We need the shelf, top at z 34, under two columns of cells in a wall-hung battery case. Datum: the case's middle (x), front (y) and bottom (z).

The case's bottom has its inner face at z 1.5, its back at y 168.5. The columns, centred at x ±100, press through pads of 143 x 109. Upright walls, 153 apart at each column, tie the shelf to a plate above; pins place them at x ±10 and ±190, y 62 and 110. As cells swell, each column pushes with up to 4.7 kN; a separate hat-shaped rib, 54 wide, backs the shelf at y 110. Bars before the cells bolt on with M5 at x ±82 and ±118, z 20, against a face at y 50.9. A transport shock pulls each bolt forward with 0.9 kN. The hanging test puts 1.85 kN on the shelf. 3,000 a year, indoors.

Swelling is the hardest load. On a bare 2 mm sheet, 2.35 kN x 41 mm = 96 N·m would meet a section of only 78 mm³ and give over 1,200 MPa. So the rib stiffens the middle, and the shelf's own folds stiffen its front and rear edges. S235, 2 thick, is laser-cut and folded.

The front wall goes down to the case's bottom. It carries four press-in M5 nuts for the bars, and being held at top and bottom it resists their pull. Its foot turns forward, where spot-welding electrodes reach its 14 of flat.

The rear flange, 24 high, turns down so that it stays clear of the cells. Electrodes can't get in behind the front wall, so this flange is plug-welded from outside, through the back.

Four slots of 52 x 10 in the front wall let the powder coat in under the shelf. Eight 4 mm holes take the walls' pins.

The model, in CadQuery:

```python
"""Cell shelf. Its top lies on z = 0. The front wall's foot is spot-welded to the shell's bottom; the rear flange is plug-welded from outside."""

import cadquery as cq

DEPTH = 170
SHEET = 1.5
HEAVY = 2
BACK_Y = DEPTH - SHEET
M4 = 4
M5 = 5
M6 = 6
CLINCH = {M4: (5.4, 7.9, 2), M5: (6.4, 8.7, 2), M6: (8.7, 11, 4)}  # clinch nuts: hole, body, height
CELL_H = 115
LINER = 0.5
STRIP_FITTED = 2.1
SHELF_Z, COLUMNS = 34, (-100, 100)
CELL_Y = BACK_Y - LINER
LID_Y = CELL_Y - CELL_H
BAY_Y = LID_Y - STRIP_FITTED
BAY_W = 153
SHELF_W = 398
SHELF_REAR = 24
SHELF_FOOT = 16
SHELF_WINDOW, SHELF_WINDOW_X = (52, 10), (-160, -34, 34, 160)  # in its front wall; they let air and powder under the shelf
RIB_Y = 110
WALLS = [(x + side * BAY_W / 2, side) for x in COLUMNS for side in (-1, 1)]
WALL_NUT_X = 13.5
PILOT_D, PILOT_Y = 4, (62, RIB_Y)  # pins through these holes place each wall for welding: on the shelf below, and in the jig above
BAR_BOLT_X = 18
BAR_BOLT_IN = 14
BAR_NUT_X = [x + side * BAR_BOLT_X for x in COLUMNS for side in (-1, 1)]

foot = SHEET + HEAVY - SHELF_Z
inner, outer = HEAVY, 2 * HEAVY  # bend radii

# The folded sheet: rear flange, top, front wall and foot
shelf = (
    cq.Workplane("YZ")
    .moveTo(BACK_Y, -SHELF_REAR)
    .lineTo(BACK_Y, -outer)
    .tangentArcPoint((-outer, outer))
    .lineTo(BAY_Y + outer, 0)
    .tangentArcPoint((-outer, -outer))
    .lineTo(BAY_Y, foot + inner)
    .tangentArcPoint((-inner, -inner))
    .lineTo(BAY_Y - SHELF_FOOT, foot)
    .lineTo(BAY_Y - SHELF_FOOT, foot - HEAVY)
    .lineTo(BAY_Y + HEAVY - outer, foot - HEAVY)
    .tangentArcPoint((outer, outer))
    .lineTo(BAY_Y + HEAVY, -HEAVY - inner)
    .tangentArcPoint((inner, inner))
    .lineTo(BACK_Y - HEAVY - inner, -HEAVY)
    .tangentArcPoint((inner, -inner))
    .lineTo(BACK_Y - HEAVY, -SHELF_REAR)
    .close()
    .extrude(SHELF_W / 2, both=True)
)

# Clinch nut holes and windows in the front wall
front = cq.Workplane("XZ", origin=(0, BAY_Y, 0))
shelf = (
    shelf.copyWorkplane(front)
    .pushPoints([(x, -BAR_BOLT_IN) for x in BAR_NUT_X])
    .hole(CLINCH[M5][0], HEAVY)
)
shelf = (
    shelf.copyWorkplane(front)
    .pushPoints([(x, foot / 2) for x in SHELF_WINDOW_X])
    .slot2D(*SHELF_WINDOW)
    .cutBlind(-HEAVY)
)

# Pilot holes in the top
shelf = (
    shelf.copyWorkplane(cq.Workplane("XY"))
    .pushPoints([(x + side * WALL_NUT_X, y) for x, side in WALLS for y in PILOT_Y])
    .hole(PILOT_D, HEAVY)
)

result = shelf
```
